The base plate of a camera's pan drive. It lies on a 40 mm wide bar and carries motor, electronics and a round cover. Origin: the pan axis at the plate's underside; x along the bar.

- Bearing housing on top: 54 mm spigot, 96 mm flange, four M6 bolts at ±30, ±28 that pass on to a clamp under the bar.
- Motor on four M4 spacers, 104 x 60 mm apart, centred at (0, 101.3). Belt pull 110 N toward the axis, 43 mm above the plate.
- Encoder bracket on four M4 spacers, 128 x 64 mm apart, centred on the axis.
- Circuit board 100 x 76 mm centred at (0, −90), on M3 standoffs 91 x 67 mm apart.
- Cables rise from the bar at x = ±110 through grommets with 27 mm flanges.
- The cover's wall leans inward by 5° toward the top. Its M4 screws enter at left and right, 172.3 mm from the axis and 19 mm up. Inside it there is 174 mm of radius.
- Damp air; 20 a year.

All the mountings lie in one plane except the two cover screws. So this is one laser-cut sheet of 5052, 3.04 mm thick, with two bent tabs.

The main field is 148 mm wide and runs from y = −130 to 142, with the board at one end and the motor at the other. A cross arm, 300 x 50 mm, reaches over the bar to the tabs. The corners stay inside the cover's 174 mm radius.

The tabs are bent by 95°, so they lie along the leaning wall. Each holds a pressed-in M4 nut, since the sheet is too thin for a lasting thread.

The belt pull gives 110 N × 43 mm = 4.7 N·m. Beside the housing's flange the full width has a section modulus of 228 mm³, so the stress is about 21 MPa; the motor's weight relieves it slightly.

The spigot hole is 54.2 mm. Holes of 30 mm clear the cable grommets, and a 56 mm hole lies under the motor.

The board's standoffs are pressed into 4.2 mm holes. A pressed M3 standoff needs 6 mm from its centre to the plate's edge, or the edge bulges and the grip suffers. An edge flush with the board, at y = −128, would leave the outer two 4.5 mm, 1.5 mm too little. So the plate runs on to y = −130; this gives 6.5 mm and stays well inside the cover.

The part in CadQuery (millimetres):

```python
"""Pan plate."""

import math
import cadquery as cq

PLAY = 0.1
THICK = 3.04
CLEAR = {3: 3.4, 4: 4.5, 5: 5.5, 6: 6.6, 8: 9}
CLINCH_HOLE = 5.4
STANDOFF_HOLE = 4.2
TUBE = 40
BOTTOM_Z = -305
BAR_GROMMET_X = 110
BAR_GROMMET_HOLE = 22
SADDLE_BOLTS = (60, 56)
DRAFT = 5
LOWER_DOME = (180, 113, 145, 36, 2.2)
DOME_SCREW_Z = -266
TAB_W = 20
TAB_OVER = 10
DOME_Z = BOTTOM_Z - TUBE / 2
DECK_VENT_D = 56
DRIVE_BOARD = (100, 76)
BOARD_INSET = 4.5
PAN_PLATE_Z = BOTTOM_Z + TUBE / 2
PAN_PLATE_W, PAN_PLATE_Y, PAN_ARM_W, PAN_ARM_X, PAN_BOARD_AT = 148, (-130, 142), 50, 150, (0, -90)
PAN_SPIGOT_D = 54
PAN_MOTOR_Y = 101.3
MOTOR_SPACERS = (104, 60)
BRIDGE_SPACERS = (128, 64)


def slab(across, along):
    return cq.Workplane("XY").box(across, along, THICK, centered=(True, True, False))


def flange(root, width, angle, leg, t):
    """A leg bent up at radius t from x = root on the sheet's underside."""
    a = math.radians(angle)
    arc = lambda r, b: (r * math.sin(b), 2 * t - r * math.cos(b))
    end = lambda r: (arc(r, a)[0] + leg * math.cos(a), arc(r, a)[1] + leg * math.sin(a))
    return (
        cq.Workplane("XZ", origin=(root, 0, 0))
        .moveTo(0, 0)
        .threePointArc(arc(2 * t, a / 2), arc(2 * t, a))
        .lineTo(*end(2 * t))
        .lineTo(*end(t))
        .lineTo(*arc(t, a))
        .threePointArc(arc(t, a / 2), arc(t, 0))
        .close()
        .extrude(width / 2, both=True)
    )


def dome_wall(dome, height):
    """Inside radius of a dome at that height from its rim."""
    return dome[0] - height * math.tan(math.radians(DRAFT)) - dome[4] / math.cos(math.radians(DRAFT))


def dome_tab(dome, from_rim, rise, t, angle):
    """A tab that touches the inside of a dome, rise above its sheet's underside: root radius and the tab with its screw hole."""
    a = math.radians(angle)
    radius = math.sqrt(dome_wall(dome, from_rim) ** 2 - (TAB_W / 2) ** 2)
    to_hole = (rise - 2 * t * (1 - math.cos(a))) / math.sin(a)
    root = radius - 2 * t * math.sin(a) - to_hole * math.cos(a)
    screw = cq.Plane(origin=(radius, 0, rise), xDir=(0, 1, 0), normal=(math.sin(a), 0, -math.cos(a)))
    hole = cq.Workplane(screw).circle(CLINCH_HOLE / 2).extrude(-t)
    return root, flange(root, TAB_W, angle, to_hole + TAB_OVER, t).cut(hole)


tab_root, tab = dome_tab(LOWER_DOME, DOME_SCREW_Z - DOME_Z, DOME_SCREW_Z - PAN_PLATE_Z, THICK, 90 + DRAFT)
board_holes = [side - 2 * BOARD_INSET for side in DRIVE_BOARD]

y0, y1 = PAN_PLATE_Y
plate = (
    slab(PAN_PLATE_W, y1 - y0).edges("|Z").fillet(16)
    .translate((0, (y0 + y1) / 2, 0))
    .union(slab(2 * PAN_ARM_X, PAN_ARM_W).edges("|Z").fillet(10))
    .union(slab(2 * tab_root, TAB_W))
)

plate = (
    plate.faces(">Z").workplane(origin=(0, 0, THICK))
    .pushPoints([(0, 0)]).hole(PAN_SPIGOT_D + 2 * PLAY)
    .pushPoints([(0, PAN_MOTOR_Y)]).hole(DECK_VENT_D)
    .pushPoints([(-BAR_GROMMET_X, 0), (BAR_GROMMET_X, 0)]).hole(BAR_GROMMET_HOLE + 8)
    .rarray(*SADDLE_BOLTS, 2, 2).hole(CLEAR[6])
    .rarray(*BRIDGE_SPACERS, 2, 2).hole(CLEAR[4])
)
plate = (
    plate.faces(">Z").workplane(origin=(0, PAN_MOTOR_Y, THICK))
    .rarray(*MOTOR_SPACERS, 2, 2).hole(CLEAR[4])
)
plate = (
    plate.faces(">Z").workplane(origin=(*PAN_BOARD_AT, THICK))
    .rarray(*board_holes, 2, 2).hole(STANDOFF_HOLE)
)

result = plate.union(tab).union(tab.rotate((0, 0, 0), (0, 0, 1), 180))
```
